One of a cart wheel's two bearings has to hold the axle sideways. A spacer in its housing does that, between the bearing and the end cover.

- The housing bore is 140 H7.
- The bearing's outer ring, 140 across, and the cover's spigot leave a space 8.0 long. The spigot's end face runs from 112 to 139.94 across.
- A lock nut, 105 across, turns inside the spacer.
- Side thrust reaches 6 kN and comes from the bearing's outer ring.
- The bearing must never be clamped hard, yet the axle may float by no more than 0.5.
- Grease has to pass through the middle.
- It is fitted by hand, and 48 are used a year.

The length matters most. At 7.8 mm the ring leaves 0.2 mm of end play in the 8.0 mm space, so the cover closes on the housing and not on the bearing.

The outside is 139.7 mm, which drops into the 140 mm bore by hand. The bore is 126 mm, which clears the turning nut by 10.5 mm all round and leaves the way open for grease. The wall of nearly 7 mm bears only near the rim of the bearing's outer ring.

On that face, 2440 mm² within the broken edges, the 6 kN thrust is under 3 MPa, so S355 needs no hardening. I turn the ring from tube, part it off and face it to length. Edges are broken by 0.5 mm, and oil protects it until grease does.

CAD program (CadQuery, mm):

```python
"""Locating ring."""

import cadquery as cq

PLATE = 10
HEAVY = 20
WHEEL_BOX = 90  # from a wheel's middle to the webs on each side
BEARING = (80, 140, 33)
FIXED_AT = 93
SEAT_FACE = WHEEL_BOX + PLATE + HEAVY
HOUSING_SHOULDER = 126
COVER_AT = SEAT_FACE + 20
COVER_SPIGOT = 6
END_PLAY = 0.2
RING_W = COVER_AT - COVER_SPIGOT - FIXED_AT - BEARING[2] - END_PLAY

bore = HOUSING_SHOULDER
outside = BEARING[1] - 0.3
width = RING_W
edge = 0.5

result = (
    cq.Workplane("XY")
    .circle(outside / 2)
    .circle(bore / 2)
    .extrude(width)
    .edges("%CIRCLE")
    .chamfer(edge)
)
```
